- Holds an oil-filled box at a set distance below a deck plate, leaving room for fittings on the box's top.
- Gap: 39 mm from the plate's underside to the box's top face.
- An M6 screw passes through each spacer and clamps plate, spacer and box with up to 6 kN.
- The plate's supporting arm is 30 mm wide and centred on the screw. The box's flange ends 11 mm from the screw's axis.
- Both neighbours are aluminium, and the screw is stainless steel. The assembly lives in sea water down to 1,000 m and is taken apart for service.
- Six to a vehicle, 72 a year.

This is a plain sleeve, 39 mm long to fill the gap. Its 6.6 mm bore passes an M6 screw freely.

The outside diameter is 20 mm. That stays within the flange, which ends 11 mm from the axis, and leaves end faces of 249 mm² inside the chamfers. The screw's 6 kN then presses on them with 24 MPa, and the wide foot stands square while the screw is threaded through.

It is drilled, chamfered and parted off from 6061 bar, the same metal family as its neighbours, so the sea finds little difference to corrode between them. Anodising protects the surface. The outer edges have 0.5 mm chamfers, which keep them from cutting into the neighbours' coats. The end faces are not sealed, so water enters the bore and no pressure acts across the wall. That water also joins the stainless screw to the aluminium, which corrodes wherever its anodising is worn. The screw is therefore greased from its head up to the thread that holds it, at assembly and at each service.

CAD program (FreeCAD, mm):

```python
"""Box spacer."""

import FreeCAD as App
import Part
from FreeCAD import Vector

CLEAR = {3: 3.4, 4: 4.5, 5: 5.5, 6: 6.6, 8: 9, 10: 11, 12: 13, 20: 21}
LEAD = 0.5
TOP_Z = 620
PLATE_T = 8
JBOX_TOP = 577

length = TOP_Z - PLATE_T / 2 - JBOX_TOP
spacer = Part.makeCylinder(20 / 2, length)
spacer = spacer.makeChamfer(LEAD, [e for e in spacer.Edges if isinstance(e.Curve, Part.Circle)])
spacer = spacer.cut(Part.makeCylinder(CLEAR[6] / 2, length + 2, Vector(0, 0, -1)))

result = spacer
Part.show(result)
```
